In a motor's holding brake, this disc turns with the shaft and is clamped between two nickel-plated steel faces. It must hold at least 4 N m with 336 N of spring force, and run free when the coil is on.

Datum: shaft axis, z = 0 at the fixed plate's face, armature toward +z.
- Hub: twelve splines, root 28 mm, tip 32 mm, 3.6 wide, at 15° and every 30°. The disc slides on it during assembly, unseen, with the hub coming from -z.
- Fixed plate: 2.8 thick, bore 40 mm.
- Armature: opening 33.4 mm. When drawn back it stands at z 4.15; about 0.15 mm must then be free in all, give or take 0.02 mm for this part.
- Three 6 mm spacers stand at radius 30.

Dry, up to about 115 °C. 10,000 a year.

Both faces rub, so the whole disc is lining: phenolic resin with fibres, specified at a friction value of 0.4 on nickel. It is hot-pressed to shape, and its two faces are then turned to 4 ± 0.02 mm, because the thickness sets the air gap.

At 53 mm outside it clears the spacers by 0.5 mm. The mean radius over both faces is 22.7 mm, so it holds 2 × 0.4 × 336 × 0.0227 = 6.1 N m. The narrower face, against the plate, sees 0.35 MPa.

Lining is weak in the splines. A boss of 38 mm reaches 1.5 mm into the plate's bore, so that they keep at least 4 mm of flank although their ends are pointed. Each of the twelve teeth then carries about 34 N.

The splines have 0.12 mm play all round, so the disc floats free between the faces. On the boss side a 90° cone in each gap points the teeth, and a slight turn lets the hub in.

The part in CadQuery (millimetres):

```python
"""Friction disc."""

import math
import cadquery as cq

LEAD = 0.5
DISC_D = 53
DISC_T = 4
DISC_BOSS_D = 38
DISC_BOSS_L = 1.5
SPLINES, SPLINE_START, SPLINE_ROOT, SPLINE_TIP, SPLINE_W, SPLINE_PLAY = 12, 15, 28, 32, 3.6, 0.12
DISC_POINT_R = 13.8
DISC_POINT_D = 6.7


def spline_cutter(length, play=0):
    root_r = SPLINE_ROOT / 2 + play
    teeth = (
        cq.Workplane("XY")
        .polarArray(SPLINE_ROOT / 2, SPLINE_START, 360, SPLINES)
        .rect(SPLINE_TIP - SPLINE_ROOT + 2 * play, SPLINE_W + 2 * play)
        .extrude(length, both=True)
        .edges("|Z")
        .fillet(0.6 + play)
    )
    return (
        cq.Workplane("XY")
        .circle(root_r)
        .extrude(length, both=True)
        .union(teeth)
        .edges("|Z")
        .filter(lambda e: math.hypot(e.Center().x, e.Center().y) < root_r + 0.01 and abs(e.Center().y) > 0.01)
        .fillet(0.6 - play)
    )


def point_cone(d):
    """A 90 degree countersink, from z = 0 up."""
    return (
        cq.Workplane("XZ")
        .polyline([(0, -0.1), (d / 2 + 0.1, -0.1), (0, d / 2)])
        .close()
        .revolve(360, (0, 0), (0, 1))
    )


cone = point_cone(DISC_POINT_D).val()
points = (
    cq.Workplane("XY", origin=(0, 0, -DISC_BOSS_L))
    .polarArray(DISC_POINT_R, SPLINE_START, 360, SPLINES)
    .eachpoint(lambda loc: cone.moved(loc), True)
)

disc = (
    cq.Workplane("XZ")
    .polyline([
        (0, -DISC_BOSS_L),
        (DISC_BOSS_D / 2 - LEAD, -DISC_BOSS_L),
        (DISC_BOSS_D / 2, -LEAD),
        (DISC_BOSS_D / 2, 0),
        (DISC_D / 2, 0),
        (DISC_D / 2, DISC_T),
        (0, DISC_T),
    ])
    .close()
    .revolve(360, (0, 0), (0, 1))
    .cut(spline_cutter(2 * DISC_T, SPLINE_PLAY))
    .cut(points)
)

result = disc
```
